Each motor pod of a 250 g quadcopter stands on one of these, which also closes the pod from below. With the origin on the ground under the motor's axis, x outward along the arm and sizes in mm, the pod's rim is at z 32 and its round opening is 20.8 wide. Inside, two screw bosses end at (0, ±7.9, 34.9), with cored holes for 1.4 mm screws. Four ribs at 45° to the arm end at the same height and run from 7.9 off the motor's axis out to the pod's wall; they steady the part against tilting. At the outer end the pod's wall, whose outside is at x 11.6, has an arched notch right through it, 5.6 wide, that reaches up to z 38.6. In a hard landing the foot takes 10 N, upward or sideways. Users replace it with a screwdriver. The aircraft's mass limit is tight, and 400,000 are needed a year.

Cap, leg and locating lug are one ABS moulding, so a user swaps one piece with two screws.

The leg is hollow with a 0.9 mm wall. A long core enters through the cap, and the leg tapers from 8.6 x 9.4 mm at the top to 6.3 x 7.0 mm at the foot so that it draws. Sideways, 10 N at the foot is 333 N mm at the cap; the hollow section there has about 53 mm³ of section modulus, so it sees some 6 MPa, far below what ABS bears.

The cap is a 20.4 mm disc, 1.6 mm thick, thinned to 0.9 mm on the side away from the leg. The lug, 5.4 mm wide, stands in the pod's notch, fixes which way the leg faces and keeps twist off the small screws.

CAD program (CadQuery, mm):

```python
"""Leg. About the motor's axis: the pod's cap, the hollow leg and the lug that keys it."""

import cadquery as cq

SIDES = (1, -1)  # left, right
WALL = 1.2
SMALL_WALL = 0.9
GAP = 0.15  # between mouldings
SMALL_CLEAR = 1.6
SMALL_BOSS = 3.2
ARM_LOW = 32
POD_SCREW = 7.9
POD_CAP_Z = 33.3
POD_CAP_T = 1.6
POD_D = 23.2
LUG_W, LUG_TOP, LUG_R = 5.4, 38.5, 13
LEG_TOP, LEG_FOOT = (4.7, 8.6, 9.4), (5.5, 6.3, 7.0)  # offset from the motor's axis, along the arm, across


def lug_plan():
    """The leg's lug, seen along the arm."""
    r = LUG_W / 2
    return (
        cq.Workplane("YZ", origin=(5, 0, 0))
        .moveTo(-r, LUG_TOP - r)
        .lineTo(-r - 0.06, POD_CAP_Z + 0.5)
        .lineTo(-r - 0.06, ARM_LOW - 0.8)
        .lineTo(r + 0.06, ARM_LOW - 0.8)
        .lineTo(r + 0.06, POD_CAP_Z + 0.5)
        .lineTo(r, LUG_TOP - r)
        .threePointArc((0, LUG_TOP), (-r, LUG_TOP - r))
        .close()
    )


def leg_section(row, z, inset=0):
    x, a, b = row[0], row[1] / 2 - inset, row[2] / 2 - inset
    c = 0.42 * a
    half = [(a, b - 1.3 * c), (a - c, b), (c - a, b), (-a, b - 1.3 * c)]
    points = [*half, *[(u, -v) for u, v in reversed(half)], half[0]]
    section = cq.Sketch().polygon(points).vertices().fillet(0.3 * a).reset()
    return section.moved(cq.Location(cq.Vector(x, 0, z)))


cap_top = POD_CAP_Z + POD_CAP_T
lug = (
    cq.Workplane("XZ")
    .polyline([
        (9.9, cap_top),
        (9.8, POD_CAP_Z + 0.5),
        (10.1, ARM_LOW - 0.8),
        (LUG_R - 0.8, ARM_LOW - 0.8),
        (LUG_R, POD_CAP_Z + 0.5),
        (LUG_R - 0.3, LUG_TOP),
        (10.3, LUG_TOP),
    ])
    .close()
    .revolve(360, (0, 0, 0), (0, 1, 0))
    .intersect(lug_plan().extrude(10))
)

leg = (
    cq.Workplane("XY")
    .placeSketch(leg_section(LEG_FOOT, 0), leg_section(LEG_TOP, POD_CAP_Z))
    .loft(ruled=True)
    .faces("<Z")
    .edges()
    .chamfer(0.5)
)
cap = (
    cq.Workplane("XY", origin=(0, 0, POD_CAP_Z))
    .circle((POD_D - 2 * WALL - 2 * GAP - 0.1) / 2)
    .extrude(POD_CAP_T)
)
leg = leg.union(cap)

# cored out on the side away from the leg
core = (
    cq.Sketch()
    .circle(POD_SCREW + 0.7)
    .push([(POD_D / 2 - SMALL_BOSS / 2 - 0.4, 0)])
    .rect(POD_D, POD_D, mode="s")
    .reset()
    .vertices()
    .fillet(1)
    .reset()
)
leg = leg.cut(
    cq.Workplane("XY", origin=(0, 0, cap_top)).placeSketch(core).extrude(SMALL_WALL - POD_CAP_T)
)
leg = leg.union(lug)

hollow = (
    cq.Workplane("XY")
    .placeSketch(leg_section(LEG_FOOT, 1.5, SMALL_WALL), leg_section(LEG_TOP, cap_top, SMALL_WALL))
    .loft(ruled=True)
)
screws = (
    cq.Workplane("XY", origin=(0, 0, POD_CAP_Z))
    .pushPoints([(0, s * POD_SCREW) for s in SIDES])
    .circle(SMALL_CLEAR / 2)
    .extrude(2)
)
leg = leg.cut(hollow).cut(screws)

result = leg
```
